A stack of plastic loudspeaker shells stands on four M8 tie rods above a metal base plate, and at each rod a support has to hold the stack off the plate. Measured from the plate, the lowest shell begins at 18 mm and has an 18.6 mm pocket round the rod; at 22 mm, inside that pocket, the support carries both a metal sleeve of 12 mm outside and 9 mm inside diameter and a coil spring of 18 mm outside diameter. The sleeve presses down with up to 5 kN and the spring with 180 N, outdoors, and 80 supports are needed a year.

Two pieces of different diameter stand on the same face, so the support needs a broad flat end. A thick-walled tube does this without a separate washer: 18 mm outside to carry the whole spring, and 9 mm inside to pass the M8 rod and back the full width of the sleeve.

Under the sleeve, 5 kN on 49 mm² is about 101 MPa. The foot's own section of 191 mm² sees 27 MPa with the spring's load. Aluminium 6061-T6 takes both and needs no paint to survive rain.

The length is 22 mm, so the top 4 mm enters the lowest shell's pocket. With 0.3 mm of play a side it centres the shell yet lets it slide as the plastic shrinks.

It is sawn from drawn tube. The ends must be square, because they carry the rod's tension.

The part in CadQuery (millimetres):

```python
"""Horn foot."""

import cadquery as cq

HORN_FOOT = 18
HORN_FOOT_D = 18
HORN_SLEEVE = (12, 9)
HORN_FOOT_IN = 4

outer = HORN_FOOT_D
inner = HORN_SLEEVE[1]
length = HORN_FOOT + HORN_FOOT_IN

result = (
    cq.Workplane("XY")
    .circle(outer / 2)
    .circle(inner / 2)
    .extrude(length)
)
```
